- Purpose: turns the corner between an umbrella's mast and its boom, and holds the boom.
- Datum: the point where the two axes cross.
- Mast: 76 mm square aluminium tube with a 3 mm wall, leaning back 11° from plumb.
- Boom: 69 mm square tube, rising forward at 14°. It is shipped separately and fitted on site, and must not slide out or rattle. An aluminium sleeve with a 9 mm bore runs through it from top to bottom, 65 mm from the datum, and keeps a bolt from crushing it.
- On the outer corner, two plates for a cable pulley are welded on. They reach 30 mm forward of the datum, measured along the boom.
- Load: about 820 Nm, bending the boom down.
- Exposed to weather all season. Yearly need: 1,200.

The boom has to be removable, so it slides into a socket. I use the mast's own section for that socket, 76 x 76 x 3 mm, which leaves 1 mm of total play round the 69 mm boom before coating.

Mast and boom directions differ by 87°. Each tube is therefore cut at 43.5°, and the outlines match for welding. Plain bending is 820 Nm / 20 cm³ = 41 MPa. A sharp mitre carries little more than half of what straight tube does, so I count on about 73 MPa. 6061-T6 keeps 115 MPa beside a weld.

The piece reaches 150 mm along the boom's axis. That length takes the bending by contact, so one M8 bolt is enough to keep the boom in and, drawn tight, to stop it from rattling. Its 8.5 mm hole runs from top to bottom, 65 mm from the datum: clear of the pulley plates above, and 29 mm from the seam on the short lower side.

It is sawn from extrusion, drilled in a jig, and powder coated after welding.

CAD program (FreeCAD, mm):

```python
"""Elbow. The origin is the datum; Z runs out along the boom, and +X is its underside."""

from math import radians, tan
import FreeCAD as App
import Part
from FreeCAD import Vector

MAST, MAST_T, MAST_R = 76, 3, 4
LEAN, RISE, ELBOW = 11, 14, 150
BOOM_BOLT = 65
CORNER_CUT = (90 + LEAN - RISE) / 2

mitre_z = MAST / 2 * tan(radians(CORNER_CUT))


def upright_edges(shape):
    return [e for e in shape.Edges if abs(e.tangentAt(e.FirstParameter).z) > 0.999]


bore_w = MAST - 2 * MAST_T
bore = Part.makeBox(bore_w, bore_w, 4 * ELBOW, Vector(-bore_w / 2, -bore_w / 2, -2 * ELBOW))
bore = bore.makeFillet(MAST_R - MAST_T, upright_edges(bore))

bolt_hole = Part.makeCylinder(8.5 / 2, 2 * MAST, Vector(-MAST, 0, BOOM_BOLT), Vector(1, 0, 0))

profile = Part.makePolygon([
    Vector(-MAST / 2, -MAST / 2, -mitre_z),
    Vector(MAST / 2, -MAST / 2, mitre_z),
    Vector(MAST / 2, -MAST / 2, ELBOW),
    Vector(-MAST / 2, -MAST / 2, ELBOW),
    Vector(-MAST / 2, -MAST / 2, -mitre_z),
])
body = Part.Face(profile).extrude(Vector(0, MAST, 0))
body = body.makeFillet(MAST_R, upright_edges(body))

result = body.cut(bore).cut(bolt_hole)
Part.show(result)
```
